- Carries a wheel's gearmotor on a rover's drive unit. The motor must go in last, with the reducer's wave generator already on its shaft.
- Datum: the gearhead's front face, z toward the wheel, in mm.
- Gearhead: 36 across, pilot 22 × 3, four M3 threads on a 28 circle at 45°, 6 deep.
- Drive unit: flat face at z = 0 with a 64 bore, 12 deep. On a 76 circle it has six M4 threads (first at 30°). Between them stand six screw heads, 7 across and 4 high.
- Wave generator: hub 18 across from z = 9, disc 61.6 across from z = 12.7. A coupling in it accepts 0.1 mm of offset.
- Room round the motor: 114 across, but only 93.5 in the 5 mm next to the flat face, where six more screw heads stand on a 102 circle.
- Peak torque 1.6 N m. Four a year.

The wave generator has to pass the 64 mm bore with the motor, so the flange plugs that bore. Its spigot is 8 mm long, with 0.04 mm of play. It leads the generator in and centres the motor well within what the coupling accepts.

The gearhead sits in a 37 mm recess against the spigot, on its 22 mm pilot. Four M3 screws come from the wheel's side. Their 3 mm heads end at z = 11, outside the generator's hub and short of its disc.

The rim is 88 mm across and 4 mm thick. Six holes take its own screws, and six of 8 mm clear the heads already standing there. So both sets share one circle, and the flange lies flat.

With 1.6 N m, strength is no issue. I turn it from 6061, with the spigot and the 22 mm bore in one chucking, then drill it.

The part in build123d (millimetres):

```python
"""Motor flange. The heads of the circular spline's screws stand in its wide holes."""

import math
from build123d import *

SLIP = 0.04
CLEAR = {3: 3.4, 4: 4.5, 5: 5.5, 6: 6.6, 8: 9}
COUNTERBORE = {4: 8, 5: 10, 6: 11}
HIGH = (Align.CENTER, Align.CENTER, Align.MAX)


def circle_of(count, pcd, first=0):
    """Evenly spaced points on a pitch circle."""
    return [(pcd / 2 * math.cos(a), pcd / 2 * math.sin(a)) for a in (math.radians(first + 360 * k / count) for k in range(count))]


MOTOR_D = 36
MOTOR_PILOT = 22
MOTOR_SCREWS = circle_of(4, 28, 45)
WAVE_ROOM_D = 64
WAVE_ROOM = 8
SPLINE_SCREWS = circle_of(6, 76)
FLANGE_D, FLANGE_T, FLANGE_SCREWS = 88, 4, circle_of(6, 76, 30)
MOTOR_FLANGE_OUT = [(FLANGE_D, -FLANGE_T, 0.5), (FLANGE_D, 0, 0.3), (WAVE_ROOM_D - SLIP, 0), (WAVE_ROOM_D - SLIP, WAVE_ROOM, 0.5)]
MOTOR_FLANGE_IN = [(MOTOR_D + 1, -FLANGE_T, 0.5), (MOTOR_D + 1, 0), (MOTOR_PILOT, 0, 0.3), (MOTOR_PILOT, WAVE_ROOM, 0.3)]


def broken(profile):
    """A turned outline of (diameter, z) or (diameter, z, chamfer) as points (radius, z)."""
    plain, points = [Vector(p[0] / 2, p[1]) for p in profile], []
    for k, p in enumerate(profile):
        near = (plain[k - 1], plain[(k + 1) % len(plain)])
        points += [plain[k] + (q - plain[k]).normalized() * p[2] for q in near] if len(p) > 2 else [plain[k]]
    return [(p.X, p.Y) for p in points]


def half_section(outside, inside=None):
    """The sketch to revolve about Z; both outlines run toward +z."""
    inside = inside or [(0, outside[0][1]), (0, outside[-1][1])]
    with BuildSketch(Plane.XZ) as sketch:
        Polygon(*broken([*outside, *inside[::-1]]), align=None)
    return sketch.sketch


def level(z):
    return Plane.XY.offset(z)


def drill(face, spots, d, depth):
    """Holes from a face into the piece that is being built."""
    with Locations(face), Locations(*spots):
        Cylinder(d / 2, depth, align=HIGH, mode=Mode.SUBTRACT)


with BuildPart() as part:
    revolve(half_section(MOTOR_FLANGE_OUT, MOTOR_FLANGE_IN), Axis.Z)
    drill(level(WAVE_ROOM), MOTOR_SCREWS, CLEAR[3], WAVE_ROOM)
    drill(level(0), FLANGE_SCREWS, CLEAR[4], FLANGE_T)
    drill(level(0), SPLINE_SCREWS, COUNTERBORE[4], FLANGE_T)

result = part.part
```
